Between the two jaws of a gripper there is an opening into the drive, which has to be closed to IP40 (nothing over 1 mm gets in). Heights are from the housing's top face, lengths from its centre.

- The opening is a slot 18 mm wide running the length of the housing. The top face is flat to 22 mm on each side of the slot's centre line.
- Four M3 threads, 8 mm deep, lie in the top face, 11 mm from the centre along the slot and 17 mm to each side of its centre line. Each has a 90° countersink 6.8 mm wide, which has room for a dimple under the plate.
- The jaws' inner ends move from 0.5 to 10.5 mm out. For the first 19 mm each jaw is 0.4 mm below the top face; beyond that it stands 1.2 mm above it.
- Each jaw has an opening in its top that ends 5.5 mm from its inner end.
- The fingers' feet start 11.1 mm out when closed, and pass at 1.2 mm.

No load except handling. Dry, dusty air. We make 1,500 grippers a year.

Only 1.2 mm is free under the fingers, so this is a flat 0.8 mm sheet with nothing standing above it. Stainless 304 needs no coating.

The length follows from the jaws. Fully open, their openings end 10.5 + 5.5 = 16 mm from the centre, so the plate is 32 mm long. Closed, the raised parts of the jaws start at 19.5 mm and stay 3.5 mm clear of its ends. The jaws pass 0.4 mm below it, inside the 1 mm limit. A width of 44 mm gives 13 mm of support on each side of the slot and ends where the flat face does.

Sheet this thin cannot hold a full countersink. Four dimples, 6.72 mm wide and 1.7 mm deep, are pressed into it instead, and M3 countersunk heads lie flush in them. The plate is punched and dimpled on a turret press, and the 3.4 mm holes are drilled afterwards.

The part in CadQuery (millimetres):

```python
"""Top plate."""

import cadquery as cq

PLATE_L, PLATE_W, PLATE_T, PLATE_R = 32, 44, 0.8, 4
PLATE_SCREW_X = 11
PLATE_SCREW_Y = 17
DIMPLE_D, DIMPLE_DEPTH, PLATE_HOLE_D = 6.72, 1.7, 3.4  # for ISO 10642 M3


def four(x, y):
    return [(i * x, j * y) for i in (-1, 1) for j in (-1, 1)]


PLATE_HOLES = four(PLATE_SCREW_X, PLATE_SCREW_Y)

rim, floor = DIMPLE_D / 2, DIMPLE_D / 2 - DIMPLE_DEPTH
dimple = cq.Solid.makeCone(floor, rim, DIMPLE_DEPTH, cq.Vector(0, 0, -DIMPLE_DEPTH))
dimples = cq.Workplane("XY").pushPoints(PLATE_HOLES).eachpoint(lambda loc: dimple.moved(loc))

plate = (
    cq.Workplane("XY")
    .box(PLATE_L, PLATE_W, PLATE_T, centered=(True, True, False))
    .edges("|Z")
    .fillet(PLATE_R)
    .union(dimples)
    .faces(">Z")
    .workplane(origin=(0, 0, PLATE_T))
    .pushPoints(PLATE_HOLES)
    .cskHole(PLATE_HOLE_D, DIMPLE_D, 90)
)

result = plate
```
